Under the base of our bench tester a steel drain block and a water hose hang in the open, where a bench edge can catch them when the machine is moved. Please design the cover that takes those knocks. There are two per machine, 240 a year.

Datum: the base's flat underside, on the hose's centreline; y runs to the rear. The block is 35 mm square, from y = −92.5 to −57.5, and reaches 22 mm down. From it a 17.5 mm hose runs back, its axis 11 mm down, with clamp ears reaching 13 mm to one side. It ends in an elbow that turns up through the base and reaches y = 273. The bench is 30 mm below the datum. The base has M4 threads at x = ±37, y = 5 and 178. Pockets 10 mm deep in its underside begin 30 mm from the centreline on one side and 40 mm on the other; they run from y = −150 to −5 and from 15 to 160. Expect splashes of water.

The cover has to pass under a block 22 mm deep and stay off a bench 30 mm away. I fold a hat channel from 2 mm 5052-H32 aluminium, 25 mm deep outside. Its inside is 23 mm deep, so it clears the block by 1 mm and the bench by 5.

It is 56 mm wide outside and 52 inside, which leaves 8.5 mm on each side of the block and room for the clamp ears. The length of 380 mm, from y = −95 to 285, covers everything from the block's front to past the elbow. A 16 mm flange on each side lies against the base, with four 4.5 mm holes on the M4 threads. All four screws draw up on solid base, between the pockets and behind them. Beside the pockets one flange bears on a 10 mm strip, and the other only at its bend, on the pocket's edge.

Laser cutting and four bends need no tool of their own, which suits 240 a year. The ends stay open, so the section is the same all along. The alloy folds well at a 2 mm inside radius and stands splashes without paint.

The model, in FreeCAD:

```python
"""Drain guard. It covers a drain block and its hose under the base, and takes the knocks when the machine is moved.

It is drawn upside down: z = 0 is the base's underside, and +z points down to the bench.
"""

import math

import FreeCAD as App
import Part
from FreeCAD import Vector

SIDES = (-1, 1)
SHEET = 2
DRAIN_GUARD, DRAIN_GUARD_Y, DRAIN_GUARD_HOLES = (56, 88, 25), (-95, 285), [(s * 37, y) for s in SIDES for y in (5, 178)]
CLEARANCE = {3: 3.4, 4: 4.5, 5: 5.5, 6: 6.6, 8: 9}
AFT = Vector(0, 1, 0)


def outline(points, y):
    """A closed face through the (x, z) points at y; a third number rounds that square corner."""
    corners = []
    for i, p in enumerate(points):
        previous, following = points[i - 1], points[(i + 1) % len(points)]
        corner = Vector(p[0], y, p[1])
        back = (Vector(previous[0], y, previous[1]) - corner).normalize()
        ahead = (Vector(following[0], y, following[1]) - corner).normalize()
        r = p[2] if len(p) > 2 else 0
        middle = corner + (back + ahead) * (r * (1 - math.sqrt(0.5)))
        corners.append((corner + back * r, middle, corner + ahead * r, r))

    edges = []
    for i, (start, middle, end, r) in enumerate(corners):
        edges.append(Part.LineSegment(corners[i - 1][2], start).toShape())
        if r:
            edges.append(Part.Arc(start, middle, end).toShape())
    return Part.Face(Part.Wire(edges))


def both(half):
    """The points of a right half, followed by their mirror image."""
    return [*half, *[(-p[0], *p[1:]) for p in reversed(half)]]


def drilled(shape, points, d, depth):
    """Cuts the same hole up from z = 0 at each point."""
    return shape.cut([Part.makeCylinder(d / 2, depth, Vector(x, y, 0)) for x, y in points])


def hat_section(width, span, high, t):
    """A folded channel that stands on its two flanges."""
    half = width / 2
    return both([(half - t, high - t, t), (half - t, 0, 2 * t), (span / 2, 0), (span / 2, t), (half, t, t), (half, high, 2 * t)])


guard = outline(hat_section(*DRAIN_GUARD, SHEET), DRAIN_GUARD_Y[0]).extrude(AFT * (DRAIN_GUARD_Y[1] - DRAIN_GUARD_Y[0]))
guard = drilled(guard, DRAIN_GUARD_HOLES, CLEARANCE[4], SHEET)

result = guard
Part.show(result)
```
